The user tightens our door jig with this hand knob, at up to 2 N m.

Measure from the spindle's tip. The spindle has a plain 10.5 mm shank from 29.5 to 47 mm, then a hexagon head, 12 mm across flats, to 52 mm. The knob must stay on that head for good, in both directions of turning and when pulled.

With the clamp fully in, the frame's boss ends 32.5 mm from the tip. The boss is 18.5 mm across with a hole of about 12 mm, and the knob should stop against it. Ribs beside the boss stand 1 mm further out, and fingers have to clear them.

A 54 mm hole saw spins next to the knob; its edge comes to 16.3 mm from the spindle's axis. Make 30,000 a year.

ABS moulded round the hexagon head gives a joint that can't turn or pull off, with no extra fastener. The mould seals on the plain shank.

The saw limits the radius to 16.3 mm, so the knob is 30 mm across and keeps 1.3 mm clear. Six lobes, with flutes 2.2 mm deep, give wet or dusty fingers a hold for 2 N m. The flutes lie along the draw.

A hub 14.5 mm across reaches down to the boss and is the clamp's inner stop. The grip starts 9.5 mm above the hub's end, so fingers stay 8.5 mm clear of the ribs even with the clamp fully in.

A solid knob would sink and cool slowly. The space between hub and grip is therefore cored from the hub's side, with six ribs 1.4 mm thick to carry the torque across.

CAD program (FreeCAD, mm):

```python
"""Knob."""

import FreeCAD as App
import Part
from FreeCAD import Vector
from math import cos, radians, sin, tan

WALL = 2.5
DRAFT = 1
SLOPE = tan(radians(DRAFT))
EDGE_R = 0.6
ROOT_R = 1
PAD_X = 40
PAD_T = 7
WASHER_RECESS = 1
THREAD_D = 10
THREAD_L = 27
RUN_OUT = 2.5
SHANK_D, SHANK_L = 10.5, 47  # the knob's mould seals on this plain shank, which is wider than the thread
HEX_AF, HEX_H = 12, 5
WASHER_T = 1
KNOB_X, KNOB_D, KNOB_L, KNOB_EDGE = 79.5, 30, 23, 1.6
HUB_D, HUB_ROOT_D, SKIRT_Z, SKIRT_BORE = 14.5, 17.5, 9.5, 22.5
LOBES, FLUTE_R, FLUTE_DEPTH = 6, 5.5, 2.2
DISH_D, DISH_DEPTH = 20, 0.5
KNOB_RIB_T, KNOB_RIB_Z, KNOB_FLOOR = 1.4, 12.5, KNOB_L - DISH_DEPTH - WALL
WASHER_X = PAD_X + PAD_T - WASHER_RECESS
TIP_X = WASHER_X + WASHER_T

ORIGIN = Vector(0, 0, 0)
AXIS = Vector(0, 0, 1)


def spindle_blank():
    """Headed and rolled, with its tip at z = 0."""
    hex_r = HEX_AF / cos(radians(30)) / 2
    corners = [
        Vector(hex_r * cos(radians(60 * i)), hex_r * sin(radians(60 * i)), SHANK_L)
        for i in range(6)
    ]
    head = Part.Face(Part.makePolygon(corners + corners[:1])).extrude(Vector(0, 0, HEX_H))
    shank_z = THREAD_L + RUN_OUT
    thread = Part.makeCylinder(THREAD_D / 2, shank_z)
    shank = Part.makeCylinder(SHANK_D / 2, SHANK_L - shank_z, Vector(0, 0, shank_z))
    return shank.fuse([thread, head])


def knob_shell():
    """The hub's end lies at z = 0."""
    grip = KNOB_L - SKIRT_Z
    skirt_base = Vector(0, 0, SKIRT_Z)
    flute = Part.makeCone(
        FLUTE_R,
        FLUTE_R + grip * SLOPE,
        grip,
        Vector(KNOB_D / 2 - FLUTE_DEPTH + FLUTE_R, 0, SKIRT_Z),
    )
    flutes = [flute.rotated(ORIGIN, AXIS, (i + 0.5) * 360 / LOBES) for i in range(LOBES)]
    # Turned so that the cone's seam falls in a flute and leaves every lobe whole
    knob = Part.makeCone(KNOB_D / 2, KNOB_D / 2 - grip * SLOPE, grip, skirt_base)
    knob = knob.rotated(ORIGIN, AXIS, 180 / LOBES).cut(flutes)
    knob = knob.makeFillet(
        KNOB_EDGE,
        [e for e in knob.Edges if abs(e.CenterOfMass.z - SKIRT_Z - grip / 2) < 1],
    )
    ends = [f for f in knob.Faces if isinstance(f.Surface, Part.Plane)]
    knob = knob.makeFillet(ROOT_R, [e for f in ends for e in f.Edges])

    # Cored from the hub's side, between ribs
    core = Part.makeCone(
        SKIRT_BORE / 2, SKIRT_BORE / 2 - grip * SLOPE, KNOB_FLOOR - SKIRT_Z, skirt_base
    )
    web_l = (SKIRT_BORE - HUB_D) / 2 + ROOT_R
    root_y = KNOB_RIB_T / 2
    edge_y = root_y - (KNOB_FLOOR - KNOB_RIB_Z) * SLOPE
    profile = Part.makePolygon(
        [
            Vector(HUB_D / 2, -root_y, KNOB_FLOOR),
            Vector(HUB_D / 2, -edge_y, KNOB_RIB_Z),
            Vector(HUB_D / 2, edge_y, KNOB_RIB_Z),
            Vector(HUB_D / 2, root_y, KNOB_FLOOR),
            Vector(HUB_D / 2, -root_y, KNOB_FLOOR),
        ]
    )
    web = Part.Face(profile).extrude(Vector(web_l, 0, 0))
    webs = [web.rotated(ORIGIN, AXIS, i * 360 / LOBES) for i in range(LOBES)]
    hub = Part.makeCone(HUB_D / 2, HUB_ROOT_D / 2, KNOB_FLOOR)
    hub = hub.makeFillet(EDGE_R, [e for e in hub.Edges if e.CenterOfMass.z < 0.01])
    dish = Part.makeCylinder(DISH_D / 2, DISH_DEPTH, Vector(0, 0, KNOB_L - DISH_DEPTH))
    return knob.cut(core).fuse(webs + [hub]).cut(dish)


result = knob_shell().cut(spindle_blank().translated(Vector(0, 0, TIP_X - KNOB_X)))
Part.show(result)
```
